Design the floor of a benchtop oven's cabinet, 2,000 a year, which fits inside folded walls 1 mm thick, 594 × 379 mm outside, level with their lower edge; at the rear the walls are open between two flanges 15 wide, and the floor's own rear flange lies flush between these. All places are from the outer left wall, the front and the underside: feet with M6 screws stand at 160 and 552 across, 30 and 350 back, and bear (41 + 30) × 9.81 / 4 = 174 N each on average; at the same widths, 62 and 232 back, M5 screws with washers 10 across pass up through the floor into channels that stand on it. The left wall's service opening starts 25 up, and its panel leans on a sill that must reach 33 up; a rear cover on the plane 379 back has 4.2 mm tapping screws at 280 and 434 across, 8 up; and a hinge plate, 50 wide and 6 thick, stands right behind the front wall, centred at 565.

Feet, channels, rear cover, service panel and lower hinge all meet in this floor. DC01 sheet of 1 mm is enough, because the channels stand right over the feet and the 174 N pass almost straight through. It is laser-cut, folded on four sides and powder-coated with the cabinet.

- **Flanges:** front, right and rear are 15 high, for spot welds to the walls and for the cover's two 3.2 pilot holes. The left one is 33 high and is the panel's sill; at 15 it would end 10 below the opening.
- **Foot holes:** 8.7, for clinch nuts. Tapped in the sheet itself, M6 would have a single turn of thread.
- **Screw holes:** 11, so that a washer of 10 passes through to the channel above.
- **Hinge plate:** the front flange ends at 538 across, so that the plate, which starts at 540, can stand against the front wall.

The part in FreeCAD (millimetres):

```python
"""Base. Spot-welded inside the shell; its tall left flange is the service panel's sill. z runs from the bench, 33 below the underside."""

import math

import FreeCAD as App
import Part
from FreeCAD import Vector

WIDTH, DEPTH, HEIGHT = 594, 380, 450
FOOT_H = 33
FOOT_X, FOOT_Y = (160, 552), (30, DEPTH - 30)
TOP_Z, MID_Z = FOOT_H + HEIGHT, FOOT_H + HEIGHT / 2
SHEET, BEND_R = 1, 1.5
FOLD = SHEET + BEND_R  # outside radius of a bend
REAR_Y = DEPTH - SHEET  # the flanges on which the rear covers lie
FLANGE = 15
PILOT = 3.2
CLEAR_10 = 11
CLINCH_6 = 8.7
COVER_SPLIT = 121
REAR_SCREW_EDGE = 8
REAR_SCREW_Z = [MID_Z + k * 126 for k in (-1.5, -0.5, 0.5, 1.5)]
PORT_PANEL_SCREWS = [(x, z) for x in (REAR_SCREW_EDGE, COVER_SPLIT - 6) for z in REAR_SCREW_Z]
REAR_COVER_SCREWS = [(x, z) for x in (COVER_SPLIT + 6, WIDTH - REAR_SCREW_EDGE) for z in REAR_SCREW_Z]
REAR_COVER_SCREWS += [(x, z) for x in (280, 434) for z in (FOOT_H + REAR_SCREW_EDGE, TOP_Z - REAR_SCREW_EDGE)]
SILL_Z = 66
RIB_T = 3
FIRST_HOOP, HOOPS, RIB_PITCH = 45, 3, 85
HOOP_Y = [FIRST_HOOP + k * RIB_PITCH for k in range(HOOPS)]
CRADLE_HOLE = 14
CRADLE_Y = (HOOP_Y[0] + RIB_T, HOOP_Y[-1] + RIB_T)
CRADLE_SCREWS = [(x, y + CRADLE_HOLE) for y in CRADLE_Y for x in FOOT_X]
HINGE_X = 565
HINGE_W = 54


def strip(path, t, r=BEND_R):
    """Section of sheet bent at right angles: path is its outer face, with the metal on its left."""
    points = [Vector(*p) for p in path]
    lefts = [Vector(0, 0, 1).cross(b - a).normalize() for a, b in zip(points, points[1:])]
    pairs = list(zip([lefts[0], *lefts], [*lefts, lefts[-1]]))
    others = [p + (a + b) * (t / (1 + a.dot(b))) for p, (a, b) in zip(points, pairs)]
    outline = points + others[::-1]
    bends = len(points) - 2
    radii = [0] + [r + t] * bends + [0, 0] + [r] * bends + [0]
    edges = []
    last = outline[-1]
    for k, (p, radius) in enumerate(zip(outline, radii)):
        a = (outline[k - 1] - p).normalize()
        b = (outline[(k + 1) % len(outline)] - p).normalize()
        start, end = p + a * radius, p + b * radius
        edges.append(Part.LineSegment(last, start).toShape())
        if radius:
            middle = p + (a + b) * (radius * (1 - math.sqrt(0.5)))
            edges.append(Part.Arc(start, middle, end).toShape())
        last = end
    return Part.Face(Part.Wire(edges))


def rear_pilots():
    """Pilot holes for the screws of both rear covers."""
    return [
        Part.makeCylinder(PILOT / 2, 4 * SHEET, Vector(x, REAR_Y - 2 * SHEET, z), Vector(0, 1, 0))
        for x, z in PORT_PANEL_SCREWS + REAR_COVER_SCREWS
    ]


def floor_hole(x, y, diameter):
    return Part.makeCylinder(diameter / 2, 3 * SHEET, Vector(x, y, FOOT_H - SHEET))


rim, right = FOOT_H + FLANGE, WIDTH - SHEET
across = strip([(SHEET, SILL_Z), (SHEET, FOOT_H), (right, FOOT_H), (right, rim)], SHEET)
across.Placement = App.Placement(Vector(0, REAR_Y - 5, 0), App.Rotation(Vector(1, 0, 0), 90))
across = across.extrude(Vector(0, 10 - REAR_Y, 0))
along = strip([(SHEET, rim), (SHEET, FOOT_H), (REAR_Y, FOOT_H), (REAR_Y, rim)], SHEET)
along.Placement = App.Placement(Vector(FLANGE + 1, 0, 0), App.Rotation(Vector(1, 1, 1), 120))
along = along.extrude(Vector(WIDTH - 2 * (FLANGE + 1), 0, 0))
base = across.fuse(along).removeSplitter()

# room for the hinge plate
base = base.cut(Part.makeBox(HINGE_W, 2 * FOLD, FLANGE, Vector(HINGE_X - HINGE_W / 2, 0, FOOT_H)))
holes = [floor_hole(x, y, CLINCH_6) for x in FOOT_X for y in FOOT_Y]
holes += [floor_hole(x, y, CLEAR_10) for x, y in CRADLE_SCREWS]  # way in for the cradle screws
base = base.cut(holes + rear_pilots())

result = base.removeSplitter()
Part.show(result)
```
